A gearhead's output flange joins a robot link to the flexible cup that drives it, and turns on twenty 3.5 mm balls. Measured from the output face, the ball centres lie at 10.5 on a 27.5 mm circle, with 35° contact. The link uses six M3 screws on a 20.5 mm circle and a 12 mm pilot, 2.5 deep. A 26 mm shaft seal rides at 0.5 to 5.5. The cup's 17.01 mm boss seats at 11.3, with six M2.5 screws and two 2 mm pins on a 12.5 mm circle; the screws reach 4 mm in. A 7.94 mm plug fills the centre up to the pilot's floor. A fixed nut of 27 mm bore surrounds it at 5.7 to 8, and there is no room for a separate inner ring. Grease must be fed in between seal and balls. Loads are 8.3 N m, 1,150 N of thrust and 6.6 N m of tilt. We need 1,500 a year.

With no room for an inner ring, the flange is the inner race itself, which makes it bearing steel, 100Cr6. It is turned and drilled soft. Then the raceway is induction hardened. So is the seal track from 3 to 5.5, under the sprung lip, which would groove soft steel: to at least 45 HRC, but only about 0.5 mm deep, as the M3 threads lie 1.25 mm below the surface. Raceway, seal track and the cup's recess are ground in one holding, so the cup runs true to the balls.

The groove is two arcs of 1.82 mm radius, 0.52 of the ball, which gives the four-point contact. The 17 mm recess is 1.5 deep and holds the boss 0.01 tight. M3 threads are 5 mm deep, and their drill points end about 2.5 mm short of the groove.

Grease enters through a 1 mm cross hole at 6.8, behind the seal and 1.6 mm short of the raceway. An M2 screw in a counterbore closes it. It lies on the link's bolt circle, midway between two M3 holes.

The model, in build123d:

```python
"""Output flange."""

from math import cos, radians, sin, tan
from build123d import *

PITCH = {2: 0.4, 2.5: 0.45, 3: 0.5, 4: 0.7}
DRILL_POINT = 140
PIN_D, PINS = 2, 2  # ISO 8752 spring pins, 2.3 when free, in drilled holes; a pair to the cup's joint
EDGE = 0.3  # lead-in chamfers
BREAK = 0.2  # broken edges
SEAL_ID = 26
OUTPUT_D = SEAL_ID
OUTPUT_L = 12.8
OUTPUT_CIRCLE, OUTPUT_HOLES, OUTPUT_M = 20.5, 6, 3
OUTPUT_TAP, OUTPUT_DRILL = 5, 6
PILOT_D, PILOT_DEPTH, PILOT_R = 12, 2.5, 0.5  # H7
PLUG_D = 8  # in flange and cup
LOCK_M = 2
LOCK_ANGLE = 90
LOCK_SINK_D, LOCK_SINK_DEPTH = 4.2, 2.4
LOCK_TAP, LOCK_DRILL = 3.7, 5  # below the counterbore
PORT_D, PORT_AT = 1, 6.8  # opens between the seal and the balls, 1.6 short of the raceway
BALL_AT = 10.5
BALL_CIRCLE = 27.5
BALL_D = 3.5
CONTACT_ANGLE = 35
RACE_R = 0.52 * BALL_D  # two arcs to a groove
BOSS_D = 17
BOSS_SUNK = 1.5
CUP_AT = OUTPUT_L - BOSS_SUNK
BOSS_CIRCLE, BOSS_SCREWS, BOSS_ANGLE = 12.5, 6, 30
BOSS_M = 2.5
BOSS_TAP = 4.7
BOSS_DRILL = 5.5
BOSS_PIN_DEPTH = 3.7
ON_BASE = (Align.CENTER, Align.CENTER, Align.MIN)


def polar(radius, angle):
    return radius * cos(radians(angle)), radius * sin(radians(angle))


def point_length(d):
    return d / 2 / tan(radians(DRILL_POINT / 2))


def tap_drill(m):
    return round(m - PITCH[m], 2)


def near(vertices, *points):
    """The corners of a section that lie at these points."""
    return [vertices.sort_by_distance((*p, 0))[0] for p in points]


def blind_hole(d, depth, core_depth=None):
    """A hole along +z, with its countersink and drill point. A tapped one has a core hole that goes deeper."""
    core = tap_drill(d) if core_depth else d
    beyond = [(core / 2, depth), (core / 2, core_depth)] if core_depth else []
    with BuildPart() as hole:
        with BuildSketch(Plane.XZ):
            Polygon((0, 0), (d / 2 + BREAK, 0), (d / 2, BREAK), (d / 2, depth), *beyond,
                    (0, (core_depth or depth) + point_length(core)), align=None)
        revolve(axis=Axis.Z)
    return hole.part


def rear(z):
    """A plane on a rear face, looking into the piece."""
    return Plane((0, 0, z), x_dir=(1, 0, 0), z_dir=(0, 0, -1))


def race_arc(side, half):
    """Centre (radius, z from the balls' plane) of a raceway's arc. side: 1 outer, -1 inner; half: 1 rear, -1 front."""
    dr, dz = polar(RACE_R - BALL_D / 2, CONTACT_ANGLE)
    return BALL_CIRCLE / 2 - side * dr, -half * dz


def race_groove(side, z):
    """Section of a gothic-arch groove whose balls' centres lie at z."""
    with BuildSketch() as groove:
        for half, mode in ((1, Mode.ADD), (-1, Mode.INTERSECT)):
            r, dz = race_arc(side, half)
            with Locations((r, z + dz)):
                Circle(RACE_R, mode=mode)
    return groove.sketch


with BuildPart() as flange:
    # Pilot bore, seal track, inner raceway, and the recess that centres the cup
    with BuildSketch(Plane.XZ) as section:
        Polygon((PILOT_D / 2, 0), (OUTPUT_D / 2, 0), (OUTPUT_D / 2, OUTPUT_L), (BOSS_D / 2, OUTPUT_L), (BOSS_D / 2, CUP_AT),
                (PLUG_D / 2, CUP_AT), (PLUG_D / 2, PILOT_DEPTH), (PILOT_D / 2, PILOT_DEPTH), align=None)
        chamfer(near(section.vertices(), (PILOT_D / 2, 0), (BOSS_D / 2, OUTPUT_L), (PLUG_D / 2, CUP_AT)), EDGE)
        chamfer(near(section.vertices(), (OUTPUT_D / 2, 0), (OUTPUT_D / 2, OUTPUT_L)), BREAK)
        fillet(near(section.vertices(), (PILOT_D / 2, PILOT_DEPTH)), PILOT_R)
        add(race_groove(-1, BALL_AT), mode=Mode.SUBTRACT)
    revolve(axis=Axis.Z)
    with PolarLocations(OUTPUT_CIRCLE / 2, OUTPUT_HOLES):
        add(blind_hole(OUTPUT_M, OUTPUT_TAP, OUTPUT_DRILL), mode=Mode.SUBTRACT)
    # The race screw's counterbore and thread, and the grease port under it
    lock = polar(OUTPUT_CIRCLE / 2, LOCK_ANGLE)
    with Locations(lock):
        Cylinder(LOCK_SINK_D / 2, LOCK_SINK_DEPTH, align=ON_BASE, mode=Mode.SUBTRACT)
    with Locations((*lock, LOCK_SINK_DEPTH)):
        add(blind_hole(LOCK_M, LOCK_TAP, LOCK_DRILL), mode=Mode.SUBTRACT)
    with BuildSketch(Plane((*lock, PORT_AT), z_dir=(*lock, 0))):
        Circle(PORT_D / 2)
    extrude(amount=OUTPUT_D / 2, mode=Mode.SUBTRACT)
    # Screws and pins of the cup's boss
    with Locations(rear(CUP_AT)):
        with PolarLocations(BOSS_CIRCLE / 2, BOSS_SCREWS, BOSS_ANGLE):
            add(blind_hole(BOSS_M, BOSS_TAP, BOSS_DRILL), mode=Mode.SUBTRACT)
        with PolarLocations(BOSS_CIRCLE / 2, PINS):
            add(blind_hole(PIN_D, BOSS_PIN_DEPTH), mode=Mode.SUBTRACT)

result = flange.part
```
